- Holds one side screw of a plastic cover, inside the cover's rounded corner.
- Datum: the centre of the post's foot on a flat plate; x points toward the cover's side wall, y away from the plate.
- Plate: one M5 screw comes up through it at the datum, along y.
- Cover: the inside of its corner is an arc of radius 19.7 mm about x = -11.2, y = 43 mm.
- Cover screw: M4, aimed at that arc's centre, 30° above the plate's plane.
- The cover must seat on its gasket, not on the post.
- Load: the clamping of the two screws.
- Damp air and some grease; 1,200 a year.

The slanted screw needs a seat square to it, just behind a curved wall. A profile cut from 10 mm plate gives that curve at no extra work, so the post is laser cut from 5052-H32, then drilled and tapped in a jig.

Its head is an arc of radius 19.4 mm about the corner's own centre. That leaves 0.3 mm to the cover, which can settle on its gasket first. The M4 thread enters the arc along its radius at 30°, so the screw head outside sits flat on the corner.

The post is 14 mm wide. Its 10 mm thickness leaves 2.5 mm on either side of the M5 thread, which runs 13 mm up from the foot, well short of the cross hole at about 50 mm.

CAD program (build123d, mm):

```python
"""Side post. It lies between z = 0 and z = 10, so the brief's datum is at (0, 0, 5)."""

from math import cos, radians, sin, tan
from build123d import *

PLATE_W = 400
PLATE_T = 15
COVER_FROM, COVER_TO, COVER_CORNER = PLATE_T + 2, 80, 22
COVER_WALL = 2.3  # the least that forming leaves of a sheet of 4
COVER_DRAFT = 3  # the sides lean in so that they leave the tool
COVER_SLOPE = tan(radians(COVER_DRAFT))
SIDE_POSTS = [(a * 187, 47) for a in (-1, 1)]
SIDE_POST_W, SIDE_POST_T, SIDE_SCREW_ANGLE = 14, 10, 30  # the side screws stand on the cover's round corners
END_THREAD = 13
CORE = {3: 2.5, 4: 3.3, 5: 4.2, 6: 5.0, 8: 6.75}  # tap drills


def aim(at, toward):
    return Location(Plane(at, z_dir=toward))


def tapped(places, d, depth):
    """Blind threads, drilled three pitches deeper."""
    with Locations(*places):
        Hole(d / 2, depth)
        Hole(CORE[d] / 2, depth + 3 * (d - CORE[d]))


def drilled(places, d, depth=None):
    with Locations(*places):
        Hole(d / 2, depth)


def polar(r, angle):
    return r * cos(angle), r * sin(angle)


CORNER_Z = COVER_TO - COVER_CORNER
CORNER_X = PLATE_W / 2 - (CORNER_Z - COVER_FROM) * COVER_SLOPE - COVER_CORNER / cos(radians(COVER_DRAFT))
SIDE_WAY = polar(1, radians(SIDE_SCREW_ANGLE))
SIDE_POST_CENTRE = (CORNER_X - SIDE_POSTS[1][0], CORNER_Z - PLATE_T)
SIDE_POST_R = COVER_CORNER - COVER_WALL - 0.3
SIDE_POST_HOLE = (SIDE_POST_CENTRE[0] + SIDE_POST_R * SIDE_WAY[0], SIDE_POST_CENTRE[1] + SIDE_POST_R * SIDE_WAY[1], SIDE_POST_T / 2)


def side_post_outline():
    """Stands on y = 0; its head follows the cover's corner."""
    with BuildSketch() as outline:
        with Locations(SIDE_POST_CENTRE):
            Circle(SIDE_POST_R)
            Rectangle(2 * SIDE_POST_R, SIDE_POST_CENTRE[1], align=(Align.CENTER, Align.MAX))
        Rectangle(SIDE_POST_W, 2 * COVER_TO, mode=Mode.INTERSECT)
    return outline.sketch


with BuildPart() as post:
    extrude(side_post_outline(), SIDE_POST_T)
    tapped([aim((0, 0, SIDE_POST_T / 2), (0, -1, 0))], 5, END_THREAD)
    drilled([aim(SIDE_POST_HOLE, (*SIDE_WAY, 0))], 4)

result = post.part
```
